Cooling air enters an aircraft's converter box through two openings side by side in a 1 mm sheet wall, each 124 mm wide and 36 mm high with a 6 mm bar between them. This part covers both from the inside and keeps out anything thicker than 5 mm. About 135 m³/h must pass, drawn by fans that can make 220 Pa. From the openings' common centre, the flat inner wall reaches 24 mm down and 135 mm to each side. The air carries rain and salt. Forty are needed a year.

The screen needs a large open area and a flat edge to fix it by. I cut it from 1 mm 5052-H32 sheet by laser, 264 x 46 mm, which overlaps the openings by 5 mm all round. That rim is bonded to the wall, so no screws stand in the air's way.

Each opening gets 20 upright slots, 4.5 mm wide and 34 mm high, at 6 mm pitch. The 1.5 mm bars between them are wider than the sheet is thick, so they cut cleanly. The slots add up to 40 x 4.5 x 34 = 6,120 mm², and 135 m³/h passes them at about 6 m/s. The dynamic pressure there is some 22 Pa, a tenth of what the fans can make. Paint covers the cut edges against salt.

CAD program (CadQuery, mm):

```python
"""Vent screen."""

import cadquery as cq

SHEET_T = 1
VENT_W = 124
VENT_H = 36
VENT_BAR = 6
VENT_SLOT, VENT_PITCH = 4.5, 6

slots = (
    cq.Workplane("XY")
    .rarray(VENT_PITCH, 1, VENT_W // VENT_PITCH, 1)
    .rect(VENT_SLOT, VENT_H - 2)
    .extrude(SHEET_T)
)

result = (
    cq.Workplane("XY")
    .rect(2 * VENT_W + VENT_BAR + 10, VENT_H + 10)
    .extrude(SHEET_T)
    .edges("|Z")
    .fillet(2)
    .cut(slots.translate((-(VENT_W + VENT_BAR) / 2, 0, 0)))
    .cut(slots.translate(((VENT_W + VENT_BAR) / 2, 0, 0)))
)
```
